- Eight live 6.3 x 0.8 mm blades stand in a row on a regulator's board. This part separates them, guides the plugs, and holds the blades in line while they are soldered.
- Datum: board top, middle of the row. The blades are at 8.7 mm pitch, faces towards each other, tips at 14.5 mm. Below 4 mm each blade widens to 8 mm.
- Insulated receptacles, up to 7.5 mm wide across the blade and 5.6 mm the other way, need at least 7.8 mm of free blade.
- Potting resin later fills the space round and under the part to 5.5 mm.
- Neighbours leave 37 mm each way along the row and 8 mm in front.
- 240 V AC, damp air at 60 °C, flame-retardant. The shop's moulds open straight, without slides.
- Yearly need: 20,000.

Soldering happens with this part in place, so I take glass-filled PBT for its heat resistance, injection moulded. It must be a flame-retardant V-0 grade, as the ordinary one burns.

Each blade gets a 6.8 x 12 mm pocket. At 8.7 mm pitch that leaves 1.9 mm walls between neighbours. The top is at 20 mm, 5.5 mm over the tips. That keeps off a hand laid across the row, but a fingertip can still reach the blade in an empty pocket, 6.8 mm wide. The blades may be live only behind a shut cover.

The pocket floor lies from 4.7 to 6.1 mm above the board. Its underside dips 0.8 mm into the resin, which closes the slots, and 8.4 mm of blade stays free. The slots are 0.7 mm larger than the blade each way, and a 45 degree funnel below each one finds the eight tips as the part is lowered.

Under the floor is a hollow skirt. Four arches in each long side, 4 mm wide at the foot and 2.5 mm high, let the resin in. Pockets draw upwards, and the skirt and arches downwards, so no slide is needed.

The model, in build123d:

```python
"""Shroud."""

from functools import cache
from build123d import *

UP = (Align.CENTER, Align.CENTER, Align.MIN)
DRAFT, CORE_DRAFT, ROOT_R = 1, 0.5, 0.5
POLES, POLE_PITCH = 8, 8.7
SHROUD_L, SHROUD_W, SHROUD_H = 71, 15, 20
POCKET_L, POCKET_W, POCKET_R = 6.8, 12, 1
SKIRT_H, SKIRT_T, POCKET_FLOOR = 4.7, 1.6, 1.4  # the floor dips into the resin and leaves 8.4 of each blade free
SLOT_PLAY, ARCH_L, ARCH_H = 0.7, 4, 2.5  # slots for the tabs and arches for the resin
LEAD_IN = 0.7  # funnel under each slot
TAB_W = 6.3
TAB_T = 0.8


def shroud_hollow():
    """The room under the pockets' floor, the arches that let the resin in, and the funnels that find the tabs."""
    with BuildPart() as hollow:
        with BuildSketch():
            RectangleRounded(SHROUD_L - 2 * SKIRT_T, SHROUD_W - 2 * SKIRT_T, POCKET_R)
        extrude(amount=SKIRT_H, taper=DRAFT)
        fillet(hollow.edges().group_by(Axis.Z)[-1], ROOT_R)
        with BuildSketch():
            with GridLocations(2 * POLE_PITCH, 0, POLES // 2, 1):
                Rectangle(ARCH_L, SHROUD_W + 2)
        extrude(amount=ARCH_H, taper=3)
        with BuildSketch(Plane.XY.offset(SKIRT_H)):
            with GridLocations(POLE_PITCH, 0, POLES, 1):
                Rectangle(TAB_T + SLOT_PLAY + 2 * LEAD_IN, TAB_W + SLOT_PLAY + 2 * LEAD_IN)
        extrude(amount=LEAD_IN, taper=45)
    return hollow.part


@cache
def make_shroud():
    hollow = shroud_hollow()
    with BuildPart() as shroud:
        with BuildSketch(Plane.XY.offset(SHROUD_H)):
            Rectangle(SHROUD_L, SHROUD_W)
        extrude(amount=-SHROUD_H)
        draft(shroud.faces().filter_by(Plane.XY, reverse=True), Plane.XY.offset(SHROUD_H), CORE_DRAFT)
        with BuildSketch(Plane.XY.offset(SHROUD_H)):
            with GridLocations(POLE_PITCH, 0, POLES, 1):
                RectangleRounded(POCKET_L, POCKET_W, POCKET_R)
        extrude(amount=SKIRT_H + POCKET_FLOOR - SHROUD_H, taper=CORE_DRAFT, mode=Mode.SUBTRACT)
        fillet(shroud.edges().group_by(Axis.Z)[1], ROOT_R)
        add(hollow, mode=Mode.SUBTRACT)
        with GridLocations(POLE_PITCH, 0, POLES, 1):
            Box(TAB_T + SLOT_PLAY, TAB_W + SLOT_PLAY, SHROUD_H, align=UP, mode=Mode.SUBTRACT)
    return shroud.part


result = make_shroud()
```
